Our football robot kicks with an upright metal plate at its toe. Cover that plate, so that the ball and other robots don't meet bare metal.

Heights are from the floor. The plate is of 2 mm sheet, 121 mm wide, and reaches from 9 mm up to 48 mm. It has two large windows, with a bar 5 mm high above them and 16 mm of metal at each side, and a bend of 4 mm outer radius at its foot. Below 9 mm the foot's frame projects 6 mm in front of the plate's face, as a ledge.

The ball is 180 mm across, so with the foot flat it strikes the plate's top edge. Count on 80 N there. The plate must still feel firm behind the ball. Four a year, used indoors.

The ball meets the plate at 48 mm, well below its own centre at 90 mm, so the top edge is what needs covering most. I cut one piece of foam, whose middle, 121 × 39 mm, covers the plate's face from the ledge to its top edge and over its full width. It also bridges the two windows. A plain rectangle of that size stops flush with the top and the sides and leaves the 2 mm edge of the sheet bare, at the top just where the ball leans over it and squeezes the foam back. So the foam has flaps 12 mm wide along its top and both sides: 7 mm to fold round the edge, since foam 3 mm thick takes up 2 + π × 1.5 = 6.7 mm there at mid-thickness, and 5 mm to glue down behind it. It measures 145 × 51 mm over the flaps. The top flap is glued to the bar above the windows, and its glued strip stops 5 mm short at each end to make room for the side flaps, which start 4 mm up, above the bend. Of the sheet's edge, that leaves bare only the ends of the bend, and a point at each top corner, 3 mm down between two flaps.

The thickness is 3 mm. A thicker pad would soak up more of the kick; this one only takes the sharpness off the metal. It also uses half of the 6 mm ledge, so the foot's frame still stands 3 mm ahead of it and meets low obstacles first.

It is laser-cut from sheet, with 2 mm corners, and glued on. The top edge will wear first under the 80 N kick, so the pad is a part to replace.

The model, in CadQuery:

```python
"""Toe pad, drawn flat: x runs across the foot, y up the plate, and z forward from the glued face.

The origin is at the middle of the plate's face, 28.5 mm above the floor. Flaps at the top and both sides fold back round the plate's edge.
"""

import cadquery as cq

SOLE_T = 1
FOOT_T = 8
TOE_PAD = 3
FOOT_OUT = 98
TOE_IN = -23
TOE_H = 48
FOOT_TOP = SOLE_T + FOOT_T
TOE_W = FOOT_OUT - TOE_IN
FOLD = 7  # of each flap, round the edge of the sheet
GLUED = 5  # of each flap, behind the sheet
FLAP = FOLD + GLUED
BEND_R = 4  # outside the bend at the plate's foot; the side flaps start above it
x = TOE_W
y = TOE_H - FOOT_TOP
t = TOE_PAD
r = 2

# the plate's face, and the fold over its top
face = (
    cq.Workplane("XY", origin=(0, FOLD / 2, 0))
    .rect(x, y + FOLD)
    .extrude(t)
    .edges("|Z")
    .fillet(r)
)
# the top flap's glued strip, between those of the side flaps
top_flap = (
    cq.Workplane("XY", origin=(0, FLAP, 0))
    .rect(x - 2 * GLUED, y)
    .extrude(t)
    .edges("|Z")
    .fillet(r)
)
# side flaps
side_flaps = (
    cq.Workplane("XY", origin=(0, BEND_R / 2, 0))
    .rect(x + 2 * FLAP, y - BEND_R)
    .extrude(t)
    .edges("|Z")
    .fillet(r)
)

result = face.union(top_flap).union(side_flaps)
```
